Behind the face plate of a 1 m snow blade runs a cross member that takes the force from two push arms and a lifting actuator.

- Its ends meet the inner faces of two end ribs, 933 mm apart. Four more ribs are notched over it, 77 and 406 mm either side of the middle. All six tie it to the blade's 3 mm face plate.
- The push arms join it 295 mm either side of the middle.
- The actuator's two lugs stand on top, 12.6 mm either side of the middle.
- The actuator pulls 2,520 N in normal ploughing and 3,000 N when it stalls, at 26° to the push arms.
- Snow, salt and stones.

We need 500 a year.

The actuator pulls in the middle while the arms hold 295 mm to each side, so the member bends in two directions and twists a little. A square tube resists all of that, and its flat sides suit the ribs' notches and the lugs.

I take S235 tube, 31.75 mm square with a 2 mm wall, sawn square to 933 mm. Normal ploughing gives 1,260 N × 282 mm = 355 N m. At 26° to the sides that is 355 × 1.34/2.22 = about 214 MPa for the tube alone, below the 235 MPa yield.

At the actuator's 3,000 N the tube alone would reach about 254 MPa and yield. It relies on the ribs and the face plate, which form a much deeper beam with it, so the rib welds are part of the strength and need checking. I accept that to save mass in front of the tracks.

There are no holes, which would weaken the middle and let salt water in. It is powder coated after welding.

The model, in build123d:

```python
"""Blade tube. It runs along x from one end at x = 0; the middle, from which ribs, arms and lugs are measured, is at x = 466.5."""

from math import cos, radians, sin
from build123d import *

BLADE_T = 3.04
TUBE, TUBE_WALL, TUBE_R = 31.75, 2, 3
END_RIB_Y = 468
BLADE_TUBE_L = 2 * END_RIB_Y - BLADE_T
length = BLADE_TUBE_L
start = 0
end = 0
height = TUBE
width = TUBE

with BuildPart() as tube:
    with BuildSketch(Plane.YZ.offset(-height)):
        RectangleRounded(width, height, TUBE_R)
        RectangleRounded(width - 2 * TUBE_WALL, height - 2 * TUBE_WALL, TUBE_R - TUBE_WALL, mode=Mode.SUBTRACT)
    extrude(amount=length + 2 * height)
    split(bisect_by=Plane((0, 0, 0), z_dir=(cos(radians(start)), 0, sin(radians(start)))))
    split(bisect_by=Plane((length, 0, 0), z_dir=(-cos(radians(end)), 0, sin(radians(end)))))

result = tube.part
```
